Upper half of a toy quadcopter's folding arm, which also covers the rotor's gears. Datum: hinge axis at x = y = 0, x outward along the arm, z from the ground, mm.

- Turns on a 5.4 post between cheeks at z = 27.9 and 35. Folds toward -y; when open, it stops against a wall at x = -5, y = 6.4 to 7.9.
- Lower half meets it at z = 29.1. Shared outline: arm 14.6 wide; oval 28.4 x 25.8 round the rotor (x = 47); 7 radius round the motor (x = 35.45). The lower half's lip starts 1.2 inside. Its sprung detent tongue, x = 5.1 to 17.8 and 8 wide, rises to z = 30.5.
- Screws from below: 1.2 at x = 21, through a boss that ends at z = 30.2; 1.7 at x = 59.15.
- Bearing 5 x 2.5, z = 37 to 39.5, pushed up with 0.6 N.
- Gear 20.2 across, top z = 35.6, with a 4.4 hub up to z = 36.7; motor top z = 31.5, needs air; its shaft, with a 4.1 pinion, ends at z = 36.5.
- Propeller turns above z = 41.
- Two 0.8 leads pass the post on -y.
- 15 N up at the motor, 20 N sideways at the rotor.
- 200,000 a year.

I make it a box open at the bottom, with 1.1 mm walls and 1 degree of draft, so that it draws straight from an injection mould. ABS is stiff and tough enough for the landing, which bends the arm with 15 x 0.035 = 0.53 N m at the hinge.

The eye is a sleeve 7.8 mm across round a 5.6 mm bore. The arm's outer wall is cut away beside it on -y for the leads, which weakens the arm there, so two ribs run from the eye along the arm under the roof. A square heel reaches x = -5 and forms the open stop.

The bearing is pressed 0.04 mm tight into a collar 7.2 mm across. Thrust pushes it against a shoulder above, so the press fit does not carry the rotor. The collar ends at z = 40.5, 0.5 mm under the propeller.

Eight curved slots over the gear and two straight ones by the motor let air in. Two short ribs stop 0.2 mm above the motor and keep it down.

The part in CadQuery (millimetres):

```python
"""Arm B."""

import math
import cadquery as cq

ARM_LENGTH = 47  # hinge to rotor
THIN_WALL = 1.1
DRAFT, RIB_DRAFT = 1.0, 0.6
PLAY = 0.2  # between mouldings that move
LEAD_IN = 0.4  # chamfer on what is put together unseen
PILOT = 1.35
BOSS = 3.5
SMALL_PILOT = 0.95
SPLIT = 35  # the upper cheek's underside
CHEEK = 27.9
POST_D = 5.4
TONGUE_THICKNESS = 1.7
ARM_HALF, ARM_HEEL = 7.3, 5  # the heel is the square corner that stops the open arm
ARM_BOTTOM, ARM_TOP = CHEEK + PLAY / 2, SPLIT - PLAY / 2
SEAM = ARM_BOTTOM + THIN_WALL
EYE_BORE = POST_D + PLAY
EYE_D = 7.8
EYE_OPENING = 5.5
POD_A, POD_B, LOBE_R = 14.2, 12.9, 7
POD_TOP, POD_CHAMFER = 38.3, 1
COLLAR_D, COLLAR_TOP = 7.2, 40.5
VENT = 1.1
ARC_VENT_RADII, ARC_VENT_ANGLES, ARC_VENT_SPAN = (6.2, 9), (42, 112, 248, 318), 28
LOBE_VENT_X, LOBE_VENT_Y, LOBE_VENT_LENGTH = -10.6, 3.2, 6
ARM_SCREW_X, ARM_SCREW_SEAT, POD_SCREW_X = 21, 29.1, ARM_LENGTH + 12.15
MODULE = 0.3
PINION_TEETH = 11
GEAR_TEETH = 66
MOTOR_X = ARM_LENGTH - MODULE * (PINION_TEETH + GEAR_TEETH) / 2
MOTOR_LENGTH = 20
MOTOR_BASE = 11.5
BEARING_D = 5
BEARING_WIDTH = 2.5
UPPER_BEARING = 37
GRIP = 0.04


def slope(degrees):
    return math.tan(math.radians(degrees))


def turned(profile, at=(0, 0)):
    """Revolves (r, z) points about the vertical through at."""
    return cq.Workplane("XZ", origin=(*at, 0)).polyline(profile).close().revolve(360, (0, 0, 0), (0, 1, 0))


def post(at, d, tip, root, draft=RIB_DRAFT):
    """A round boss or cored hole: d across at the height tip, and wider by its draft at the height root."""
    return turned([(0, tip), (d / 2, tip), (d / 2 + abs(root - tip) * slope(draft), root), (0, root)], at)


def rib(xs, ys, tip, root, draft=RIB_DRAFT):
    """A rib or pocket that spans xs and ys at the height tip, and is wider by its draft at the height root."""
    length, width = abs(xs[1] - xs[0]), abs(ys[1] - ys[0])
    more = abs(root - tip) * slope(draft)
    return (
        cq.Workplane("XY", origin=(sum(xs) / 2, sum(ys) / 2, tip))
        .rect(length, width)
        .workplane(offset=root - tip)
        .rect(length + 2 * more, width + 2 * more)
        .loft(ruled=True)
    )


def loft(*plans):
    return cq.Workplane(obj=cq.Solid.makeLoft(list(plans), True))


def arm_plan(z, inset=0.0):
    r, heel = ARM_HALF - inset, ARM_HEEL - inset
    return (
        cq.Workplane("XY", origin=(0, 0, z))
        .moveTo(ARM_LENGTH - 5, -r)
        .lineTo(ARM_LENGTH - 5, r)
        .lineTo(0, r)
        .threePointArc((-r, 0), (-heel, -math.sqrt(r**2 - heel**2)))
        .lineTo(-heel, -r)
        .close()
        .val()
    )


def pod_plan(z, inset=0.0):
    """The pear-shaped gear case: an ellipse round the wheel that flows into a lobe over the motor."""
    a, b, r = POD_A - inset, POD_B - inset, LOBE_R - inset
    leave, meet = math.radians(131), math.radians(103)
    on_case = cq.Vector(ARM_LENGTH + a * math.cos(leave), b * math.sin(leave), 0)
    on_lobe = cq.Vector(MOTOR_X + r * math.cos(meet), r * math.sin(meet), 0)
    ways = [
        cq.Vector(-a * math.sin(leave), b * math.cos(leave), 0),
        cq.Vector(-math.sin(meet), math.cos(meet), 0),
    ]
    case = cq.Edge.makeEllipse(
        a,
        b,
        pnt=cq.Vector(ARM_LENGTH, 0, 0),
        angle1=-math.degrees(leave),
        angle2=math.degrees(leave),
    )
    flank = cq.Edge.makeSpline([on_case, on_lobe], tangents=ways)
    lobe = cq.Edge.makeThreePointArc(on_lobe, cq.Vector(MOTOR_X - r, 0, 0), cq.Vector(on_lobe.x, -on_lobe.y, 0))
    plan = cq.Wire.assembleEdges([case, flank, lobe, flank.mirror("XZ")])
    return plan.translate(cq.Vector(0, 0, z))


def arm_room(wall=THIN_WALL):
    """The channel in the arm and the room in the gear case."""
    channel = loft(arm_plan(SEAM - 0.5, wall), arm_plan(ARM_TOP - wall, wall + 0.09))
    case = loft(
        pod_plan(SEAM - 0.5, wall),
        pod_plan(POD_TOP - wall - 0.6, wall + 0.14),
        pod_plan(POD_TOP - wall, wall + 0.7),
    )
    return channel.union(case)


def eye_opening():
    """The side of the eye by which the motor leads leave the arm."""
    return rib((-9, EYE_OPENING), (0, 9), ARM_TOP - THIN_WALL, SEAM - 0.5).union(
        rib((-8.5, 0), (-3.6, 1), ARM_TOP - THIN_WALL, SEAM - 0.5)
    )


def arc_vent(r, angle, z):
    """A round-ended slot, bent about the rotor."""
    half = (VENT - 0.1) / 2
    start, end = angle - ARC_VENT_SPAN / 2, angle + ARC_VENT_SPAN / 2
    tip_r, tip_angle = math.hypot(r, half), math.degrees(math.atan(half / r))

    def polar(radius, degrees):
        return radius * math.cos(math.radians(degrees)), radius * math.sin(math.radians(degrees))

    return (
        cq.Workplane("XY", origin=(ARM_LENGTH, 0, z))
        .moveTo(*polar(r + half, start))
        .threePointArc(polar(r + half, angle), polar(r + half, end))
        .threePointArc(polar(tip_r, end + tip_angle), polar(r - half, end))
        .threePointArc(polar(r - half, angle), polar(r - half, start))
        .threePointArc(polar(tip_r, start - tip_angle), polar(r + half, start))
        .close()
        .extrude(2)
    )


def make_arm_a():
    """The arm's top with the gear case's cover; this hand folds toward +y."""
    rotor, roof = (ARM_LENGTH, 0), POD_TOP - THIN_WALL
    arm_lean, pod_lean = (ARM_TOP - SEAM) * slope(DRAFT), (POD_TOP - SEAM) * slope(DRAFT)
    arm = loft(arm_plan(SEAM), arm_plan(ARM_TOP - 0.4, arm_lean), arm_plan(ARM_TOP, arm_lean + 0.4))
    arm = arm.union(
        loft(pod_plan(SEAM), pod_plan(POD_TOP - POD_CHAMFER, pod_lean), pod_plan(POD_TOP, pod_lean + POD_CHAMFER))
    )
    arm = arm.cut(arm_room()).cut(eye_opening())
    arm = arm.union(post((0, 0), EYE_D, SEAM, ARM_TOP - 0.5))
    for side in (1, -1):  # these ribs carry a landing past the eye's open side
        arm = arm.union(
            rib((3, 12), (side * 1.2, side * (1.2 + THIN_WALL)), ARM_BOTTOM + TONGUE_THICKNESS + 1, ARM_TOP - 0.5)
        )
    arm = arm.union(post((ARM_SCREW_X, 0), BOSS - 0.5, ARM_SCREW_SEAT + THIN_WALL, ARM_TOP - 0.5))
    arm = arm.union(post((POD_SCREW_X, 0), BOSS - 0.2, SEAM, roof + 0.05))
    for side in (1, -1):  # these ribs keep the motor down
        arm = arm.union(
            rib(
                (MOTOR_X - 3.5, MOTOR_X - 3.5 + THIN_WALL),
                (side * 1.5, side * 3.8),
                MOTOR_BASE + MOTOR_LENGTH + PLAY,
                roof + 0.5,
            )
        )
    arm = arm.union(post(rotor, COLLAR_D, COLLAR_TOP, POD_TOP - 0.5, DRAFT))
    arm = arm.union(post(rotor, COLLAR_D, UPPER_BEARING - 0.4, roof + 0.5, DRAFT))

    arm = arm.cut(
        turned(
            [
                (0, SEAM),
                (EYE_BORE / 2 + 0.05, SEAM),
                (EYE_BORE / 2, ARM_TOP - LEAD_IN),
                (EYE_BORE / 2 + LEAD_IN, ARM_TOP),
                (0, ARM_TOP),
            ]
        )
    )
    arm = arm.cut(post((ARM_SCREW_X, 0), SMALL_PILOT, ARM_TOP - THIN_WALL, SEAM, 0))
    arm = arm.cut(post((POD_SCREW_X, 0), PILOT, SEAM + 6, SEAM, 0))
    seat, shoulder = (BEARING_D - GRIP) / 2, UPPER_BEARING + BEARING_WIDTH
    arm = arm.cut(
        turned(
            [
                (0, UPPER_BEARING - 0.4),
                (seat + 0.3, UPPER_BEARING - 0.4),
                (seat, UPPER_BEARING),
                (seat, shoulder),
                (2.05, shoulder),
                (2.05, COLLAR_TOP),
                (0, COLLAR_TOP),
            ],
            rotor,
        )
    )
    # cooling slots
    for r in ARC_VENT_RADII:
        for angle in ARC_VENT_ANGLES:
            arm = arm.cut(arc_vent(r, angle, roof - 0.3))
    arm = arm.cut(
        cq.Workplane("XY", origin=(ARM_LENGTH + LOBE_VENT_X, 0, roof - 0.3))
        .pushPoints([(0, LOBE_VENT_Y), (0, -LOBE_VENT_Y)])
        .slot2D(LOBE_VENT_LENGTH, VENT + 0.1)
        .extrude(2)
    )
    # the fine groove round the cover
    groove = cq.Solid.extrudeLinear(
        pod_plan(POD_TOP - 0.2, 1.7), [pod_plan(POD_TOP - 0.2, 2.1)], cq.Vector(0, 0, 1)
    )
    return arm.cut(cq.Workplane(obj=groove))


result = make_arm_a().mirror("XZ")
```
